- Job: stiffen the ear of a joint flange, which stands out 45 mm from the inner side of a bed beam and is pulled by two M16 screws.
- Datum: the corner between the beam's side and the back of the flange, at the height of the beam's axis. The fillet weld that joins beam and flange runs in this corner.
- The ear runs from 80 mm below the axis to 66 mm above it, and its outer corners are rounded by 10 mm. The beam's side is flat to 64 mm above and below the axis.
- The screws sit 23 mm out from the beam, at 50 mm below and 27 mm above the axis. Their heads are 24 mm across and bear on the back of the flange; they and their key come in along the beam.
- A cable tray runs 50 mm out from the beam.
- In a buffer stop the joint passes about 10 kN of pull along each beam.
- The frame is welded and painted as one.
- 480 a year, one to each flange.

A flat, tapered plate between ear and beam turns the ear's bending into pull on its weld to the ear and shear along its weld to the beam. It lies level, above both screws. With its underside 54 mm over the axis it clears the upper head by 15 mm, and the key still comes in along the beam. Its top, at 64 mm, stays just under the ear's upper edge.

One edge reaches 45 mm out, the full width of the ear, so the rib holds it out to its tip and still clears the tray by 5 mm. Only at the rib's top, where the ear's corner is rounded, does it stand up to 4 mm past the ear. The other runs to 90 mm along the beam, twice the ear's reach, for a long weld on the tube's wall. After 30 mm the outer edge slopes down to 15 mm; the blunt end leaves metal for the weld to finish on.

The rib's inner corner is cut off by 12 mm along each edge. A square one would ride on the weld between beam and flange, so that neither edge seats; 33 mm on the ear and 78 mm on the beam are left to weld.

It is laser-cut from 10 mm S355 plate, the same steel as beam and flange, and tumbled to take off the burr before welding. It has no holes and needs no machining.

CAD program (build123d, mm):

```python
"""Flange rib. The origin is the corner between beam and flange, 54 mm above the beam's axis; x runs along the beam, y out from it.
Half of the ribs are fitted the other way up."""

from build123d import *

GUSSET_T = 10
EAR = 45
WELD_ROOM = 12  # cut off the inner corner, along each edge, to clear the weld between beam and flange
RIB = [(WELD_ROOM, 0), (90, 0), (90, 15), (30, EAR), (0, EAR), (0, WELD_ROOM)]


def outline(corners, plane=Plane.XY):
    """A face through corners (x, y) or (x, y, radius)."""
    area = sum(a[0] * b[1] - a[1] * b[0] for a, b in zip(corners, corners[1:] + corners[:1]))
    with BuildSketch(plane) as face:
        Polygon(*[c[:2] for c in (corners if area > 0 else corners[::-1])], align=None)
        for x, y, radius in (c for c in corners if len(c) > 2):
            fillet(face.vertices().sort_by_distance((x, y, 0))[0], radius)
    return face.sketch


corners = RIB
thickness = GUSSET_T
holes = ()

with BuildPart() as plate:
    extrude(outline(corners), thickness)
    for d, places in holes:
        with Locations(*places):
            Hole(d / 2)

result = plate.part
```
